A servo motor hangs shaft-down and drives the large gear of a robot's waist. This pinion links the two.

Lengths are from the motor's flange face, along the shaft.
- Shaft: 22 in diameter, ends at 55, with a 6 mm wide key from 21 to 53 and an M6 thread in its end. A shoulder of 28 on the shaft ends at 7, and the motor's pilot at 6.
- Large gear: module 2, 74 teeth, 20°, 14 wide, from 57 to 71; centre distance 96.
- The motor is lowered with the pinion on it, through a hole of 52.
- A washer of 30, 2 thick, under the end screw holds the pinion on.
- Torque 25 N m at peak, reversing; up to 4200 rpm.
- Backlash must be small, as it shows at the tool.
- Runs in grease.
- 400 a year.

The centre distance settles the teeth: 2 × 96 / 2 − 74 = 22. Their tip circle is 48, which passes the 52 hole.

The gear lies beyond the shaft's end, so the pinion is a sleeve 66 mm long. It starts at 7, against the shaft's shoulder and clear of the pilot, and ends at 73. The first 48 mm are a hub over the shaft and key; the last 18 mm are teeth, which overlap the gear by 2 mm at each end.

The hub is 38 across, just under the 39 root circle, so the hob runs out over it. Beside the keyway it keeps 5.2 mm of wall.

A flat end washer is too weak here. It spans the open 22 bore, where 2 mm of mild steel dishes at about 2 kN, and a fully tightened M6 pulls 9 kN even in class 8.8. So the washer's designer is asked for a turned cap of steel C45 in its place: the same 30 flange, 2 thick, with a 21.9 spigot that reaches 8 mm into the bore. That makes it 10 mm thick under the screw's head, and even the 15 kN of a class 12.9 screw puts only about 110 MPa of shear on the flange. The pinion's bore runs on at 22.02 to the toothed end to take the spigot, which stops 10 mm short of the shaft. The screw keeps its length. The model still has the flat washer, and the cap must replace it before the pinion is made.

At 25 N m the tooth force is 1.14 kN, or about 120 MPa at the root. That is easy for 16MnCr5, and the case-hardened surface is there for wear at 4200 rpm. Each tooth is only 0.03 mm thinner than nominal. To hold that after hardening, the bore is ground to 22.02 and the flanks are finish ground.

CAD program (CadQuery, mm):

```python
"""Waist pinion. z = 0 is its end at the motor, 7 from the flange face, and z runs along the shaft.
MOTOR1_Z and GEAR1_Z are heights in the robot, of the flange face and of the large gear's underside."""

import math
import cadquery as cq

MOTOR1_Z = 339


def polar(r, angle):
    return (r * math.cos(math.radians(angle)), r * math.sin(math.radians(angle)))


def flank(module, teeth, backlash, low):
    """Radii and half angles of one involute tooth of 20 degrees, from the radius low, or the base circle if that is larger, to its tip."""
    pitch = module * teeth / 2
    base = pitch * math.cos(math.radians(20))
    unwound = lambda r: math.tan(a := math.acos(min(1, base / r))) - a
    radii = [max(low, base) + (pitch + module - max(low, base)) * k / 4 for k in range(5)]
    return [(r, math.degrees((math.pi * module / 2 - backlash) / 2 / pitch + unwound(pitch) - unwound(r))) for r in radii]


def gaps(module, teeth, z0, z1, backlash):
    """The gaps of a spur gear; a tooth stands on +x."""
    root, step = module * (teeth / 2 - 1.25), 360 / teeth
    side = flank(module, teeth, backlash, root)
    (_, foot), (tip, top) = side[0], side[-1]
    sketch = cq.Workplane("XY", origin=(0, 0, z0))
    for k in range(teeth):
        left = [polar(r, k * step + a) for r, a in side]
        right = [polar(r, (k + 1) * step - a) for r, a in side]
        sketch = (
            sketch.moveTo(*left[0])
            .spline(left[1:], includeCurrent=True)
            .lineTo(*polar(tip + 1, k * step + top))
            .lineTo(*polar(tip + 1, (k + 1) * step - top))
            .lineTo(*right[-1])
            .spline(right[-2::-1], includeCurrent=True)
            .lineTo(*polar(root, (k + 1) * step - foot))
            .lineTo(*polar(root, k * step + foot))
            .close()
        )
    return sketch.extrude(z1 - z0)


KEY = (6, 2.8)  # DIN 6885: width, depth in the hub
BIG_PILOT = 6  # height of the motor's pilot
BIG_SHAFT = 22  # diameter
GEAR1 = (2, 74, 22)  # module, teeth of the centre gear and of the pinion
GEAR1_Z = 268
GEAR1_W = 14
BACKLASH = 0.03
PINION1_L = MOTOR1_Z - BIG_PILOT - 1 - GEAR1_Z + 2
TOOTHED_Z = PINION1_L - GEAR1_W - 4

hub_r = 38 / 2
tip_r = GEAR1[0] * (GEAR1[2] + 2) / 2
bore_r = (BIG_SHAFT + 0.02) / 2  # the end cap's spigot enters the bore at the toothed end
edge = 0.5

pinion = (
    cq.Workplane("XZ")
    .polyline([
        (hub_r - edge, 0),
        (hub_r, edge),
        (hub_r, TOOTHED_Z),
        (tip_r - edge, TOOTHED_Z),
        (tip_r, TOOTHED_Z + edge),
        (tip_r, PINION1_L - edge),
        (tip_r - edge, PINION1_L),
        (bore_r + edge, PINION1_L),
        (bore_r, PINION1_L - edge),
        (bore_r, edge),
        (bore_r + edge, 0),
    ])
    .close()
    .revolve(360, (0, 0, 0), (0, 1, 0))
)
pinion = pinion.cut(gaps(GEAR1[0], GEAR1[2], TOOTHED_Z, PINION1_L, BACKLASH))

width, depth = KEY
keyway = cq.Workplane("XY").box(BIG_SHAFT / 2 + depth, width, PINION1_L, centered=(False, True, False))

result = pinion.cut(keyway)
```
